What touches the user's face on our binoculars is this piece, one on each eyepiece, so 200,000 a year. It should feel soft, keep side light out and set the eye at its distance, with its rim 4 mm beyond the eyepiece's end face.

Take the top of the eyepiece ring's flange, 29.8 mm across, as zero. On it stands a step 0.6 mm high, 29.4 mm across and narrowing to 28.6. Above that the ring is 24.6 mm across up to +8. From there the barrel's head, 26.6 mm across, runs up to its end face at +12. A set screw in the side of the ring must be covered, but be reachable again for service.

On one side the user also turns the eyepiece by gripping this piece, so it mustn't slip or ride up. Expect skin grease, sun, and temperatures from -10 to 60 °C.

Softness, weather and a grip without fasteners all point to rubber. I choose EPDM and compression mould it. It stands sun and cold, but grease can swell it, so that is to be tested.

The cup is 16 mm high and 30 mm across, about level with the flange below, and a recess in its foot takes the ring's step. Its bore is 24 mm on the 24.6 mm ring, so it is stretched by 2.5% and grips. Higher up the bore steps out to 26 mm round the barrel's head. The step catches under the head and keeps the cup from riding up, yet it is only 1 mm deep, so the cup can be peeled off to reach the set screw. It also strips off the mould's core.

Above the end face the wall thins to 1.5 mm and stands 4 mm high, which makes the part at the face the most yielding. The rim's edges are rounded by 0.6 mm.

The model, in CadQuery:

```python
"""Eyecup. The top of the ring's flange, zero in the brief, lies at z = 65 here; +z points to the eye."""

import cadquery as cq

LENGTH, CUP_D, CUP_Z, FACE_Z, HEAD_D, HEAD_Z = 81, 30, 65, 77, 26.6, 73
RING_D = 24.6
FLANGE_R = 14.9

grip, head = RING_D / 2 - 0.3, HEAD_D / 2 - 0.3  # stretched by 2.5%
wall = (  # its step catches under the barrel's head
    cq.Sketch()
    .polygon([
        (FLANGE_R - 0.15, CUP_Z),
        (CUP_D / 2 + 0.1, CUP_Z),
        (CUP_D / 2, LENGTH),
        (head + 0.5, LENGTH),
        (head + 0.2, FACE_Z),
        (head, FACE_Z - 0.5),
        (head, HEAD_Z),
        (grip, HEAD_Z),
        (grip, CUP_Z + 0.7),
        (FLANGE_R - 0.6, CUP_Z + 0.7),
        (FLANGE_R - 0.15, CUP_Z),
    ])
    .vertices(">Y")
    .fillet(0.6)
)
cup = cq.Workplane("XZ").placeSketch(wall).revolve(360, (0, 0, 0), (0, 1, 0))

result = cup
```
